- Joins a satellite aerial with a built-in compass to the top of a short mast on a drone.
- Mast, centred on the datum: 14 mm across, M4 thread in the middle, and a 2 mm pin 4.8 mm toward the tail that stands 2 mm proud.
- Aerial: 48 mm across, 35 g, with a flat underside 38 mm across. It has M3 threads 5 mm deep on a 15 mm radius, at 0° (tail), 140° and 220°. A recess 9 mm across and 2.5 mm deep lies in its middle.
- The compass must keep its heading and go on only one way round.
- Outdoor use, shocks of three times gravity, about 1 N.
- 300 a year.

With only 1 N to carry, the plate's job is to hold direction. A 48 mm disc of 2 mm 6061 matches the aerial's outline, and every feature is a through hole, so one laser cut makes it.

The middle hole passes the M4 screw, whose low head hides in the aerial's recess. The 2.2 mm hole beside it fits over the mast's pin, which ends flush with the top face at this thickness. With 0.1 mm of play to each side here and 0.25 mm round the M4 screw, 4.8 mm away, the plate can turn by about 4° before it is clamped, so the compass is calibrated after fitting.

Three 3.4 mm holes repeat the aerial's uneven pattern, which matches in one position only. Through 2 mm of plate, an M3 x 6 screw gets 4 mm of thread and stops short of the bottom of its hole.

The model, in build123d:

```python
"""Aerial plate."""

from math import cos, radians, sin
from build123d import *

CLEAR_M3 = 3.4
CLEAR_M4 = 4.5
AERIAL_D = 48
AERIAL_PLATE_T = 2
MAST_PIN_HOLE = 2.2
TOP_PIN_Y = 4.8
AERIAL_SCREW_R = 15
AERIAL_SCREW_ANGLES = (90, 230, 310)


def annulus(outer, inner, plane=Plane.XY):
    with BuildSketch(plane) as sketch:
        Circle(outer / 2)
        Circle(inner / 2, mode=Mode.SUBTRACT)
    return sketch.sketch


def discs(places, d, plane=Plane.XY):
    with BuildSketch(plane) as sketch:
        with Locations(*places):
            Circle(d / 2)
    return sketch.sketch


def turn(point, angle):
    x, y = point
    return x * cos(radians(angle)) - y * sin(radians(angle)), x * sin(radians(angle)) + y * cos(radians(angle))


def ring_of(radius, angles):
    return [turn((radius, 0), a) for a in angles]


AERIAL_SCREWS = ring_of(AERIAL_SCREW_R, AERIAL_SCREW_ANGLES)

with BuildPart() as plate:
    extrude(annulus(AERIAL_D, CLEAR_M4), amount=AERIAL_PLATE_T)
    for places, d in ((AERIAL_SCREWS, CLEAR_M3), ([(0, TOP_PIN_Y)], MAST_PIN_HOLE)):
        extrude(discs(places, d), amount=AERIAL_PLATE_T, mode=Mode.SUBTRACT)

result = plate.part
```
